This part fixes a hand toggle clamp to a panel and guides its plunger. Distances are from the panel's rear face, along the plunger's axis.
- Panel: 20.5 mm hole, up to 8 mm thick. An M20 x 1.5 nut, 6 mm thick, tightens from the front with the clamp at any angle.
- The 10.95 mm plunger slides right through, with 0.03 to 0.10 mm play. A nut on its tip draws back to 19 mm in front of the datum.
- Two pins, one from each side, lie 8.5 mm behind the datum, square to the axis. Their seats are 7.2 mm over a knurl, with a 0.3 mm lead-in at the end, and must not touch the plunger.
- Each pin carries 665 N along the axis, either way, acting 12.8 mm from it.
- Link bars swing alongside, 22.6 mm apart. The handle comes to 24 mm behind the datum.
- Daily wash-down; grease allowed.
- 20,000 a year.

The link bars leave 22.6 mm, so I start from 22 mm square 304 bar. Its flats need no milling, and 304 stands the washing. The bar is sawn and turned at both ends.

The nose is M20 x 1.5 and 16 mm long: 8 mm of panel, 6 mm of nut and a 1.5 mm chamfer need 15.5 mm. A 2 mm relief lets the thread finish before the shoulder. The block behind it is 19 mm long, 5 mm short of the handle.

The bore is 11 mm, reamed last. Around the pin holes it widens to 11.6 mm over 8 mm of length. That pocket holds grease and keeps the pins' ends off the plunger. It leaves 5.2 mm of wall for each 7 mm pin hole, of which 4.9 mm bears. With the load 4.25 mm from the middle of that, the edge sees 665 × 4.25 / (7 × 4.9² / 6) + 665 / (7 × 4.9) = 120 MPa, against a yield of 205 MPa.

CAD program (build123d, mm):

```python
"""Body."""

from math import radians, tan
from build123d import *

PIVOT_X = 8.5
BLOCK, BLOCK_LENGTH, BLOCK_R = 22, 19, 0.4
BLOCK_FACE_D, CORNER_ANGLE = 26.5, 35  # the corners are turned off at both ends
NOSE_D = 20
NOSE_LENGTH = 16
NOSE_CHAMFER = 1.5
RELIEF_D, RELIEF_WIDTH = 17.7, 2  # thread relief DIN 76-B
BORE, BORE_CHAMFER = 11, 0.5
POCKET_D, POCKET_LENGTH = 11.6, 8  # holds grease, and keeps the front pins' seats off the plunger
SEAT_HOLE = 7

drop = (BLOCK - BLOCK_FACE_D / 2) * tan(radians(CORNER_ANGLE))
with BuildPart() as body:
    with BuildSketch(Plane.YZ):
        RectangleRounded(BLOCK, BLOCK, BLOCK_R)
    extrude(amount=BLOCK_LENGTH)
    for x, way in ((0, 1), (BLOCK_LENGTH, -1)):
        with BuildSketch():
            Polygon((x, BLOCK_FACE_D / 2), (x, BLOCK), (x + way * drop, BLOCK), align=None)
        revolve(axis=Axis.X, mode=Mode.SUBTRACT)
    with BuildSketch() as nose:
        Rectangle(NOSE_LENGTH, NOSE_D / 2, align=(Align.MAX, Align.MIN))
        chamfer(nose.vertices().group_by(Axis.Y)[-1].sort_by(Axis.X)[0], NOSE_CHAMFER)
        with Locations((0, RELIEF_D / 2)):
            Rectangle(RELIEF_WIDTH, NOSE_D, align=(Align.MAX, Align.MIN), mode=Mode.SUBTRACT)
    revolve(axis=Axis.X)
    with Locations(Plane.ZY.offset(NOSE_LENGTH), Plane.YZ.offset(BLOCK_LENGTH)):
        CounterSinkHole(BORE / 2, BORE / 2 + BORE_CHAMFER, counter_sink_angle=90)
    with Locations(Plane.YZ.offset(PIVOT_X)):
        Cylinder(POCKET_D / 2, POCKET_LENGTH, mode=Mode.SUBTRACT)
    with Locations(Plane.XZ * Pos(X=PIVOT_X)):
        Hole(SEAT_HOLE / 2)

result = body.part
```
